- Purpose: gives the screws of a ball rail something to pull on inside an aluminium beam.
- Rail: 570 mm long, with 14 holes at 40 mm pitch, centred on its length. Its M3 x 10 screws seat 5 mm above the rail's underside.
- Beam: 573 or 576 mm long. Under the rail runs a slot with a 3.6 mm mouth and lips 1.9 mm thick. Below the lips the slot is 6.6 mm wide and 3.6 mm high, open at the beam's ends.
- Load: a hanging load pulls each of two runner blocks with 1,760 N. At worst one screw takes all of it.
- Conditions: indoors, some grease.
- Quantity: 800 a year.

A long strip replaces 14 loose nuts: it slides in from the beam's end, can't turn, and brings all threads to the rail's pitch at once. Bright flat bar of 6 x 3 mm fits the slot with 0.3 mm a side and bears on both lips. It is sawn to the rail's 570 mm, then drilled and tapped M3 in a jig.

The screw reaches 10 - 5 - 1.9 = 3.1 mm past the lips, so it fills the 3 mm of thread and stops 0.5 mm above the slot's floor. With 1,760 N on one screw, the thread shears over roughly π x 3 x 3 x 0.75 = 21 mm², about 83 MPa, which mild steel carries. Zinc plating keeps rust out of a slot that nobody can reach later.

The model, in CadQuery:

```python
"""Rail strip."""

import cadquery as cq

RAIL = dict(length=570, pitch=40, holes=14)
STRIP = dict(width=6, thick=3)
RUNNER = dict(thread=3)

RAIL_HOLES = [(k - (RAIL["holes"] - 1) / 2) * RAIL["pitch"] for k in range(RAIL["holes"])]

part = (
    cq.Workplane("XY")
    .rect(RAIL["length"], STRIP["width"])
    .extrude(-STRIP["thick"])
    .faces(">Z")
    .workplane(origin=(0, 0, 0))
    .pushPoints([(x, 0) for x in RAIL_HOLES])
    .hole(RUNNER["thread"])
)

result = part
```
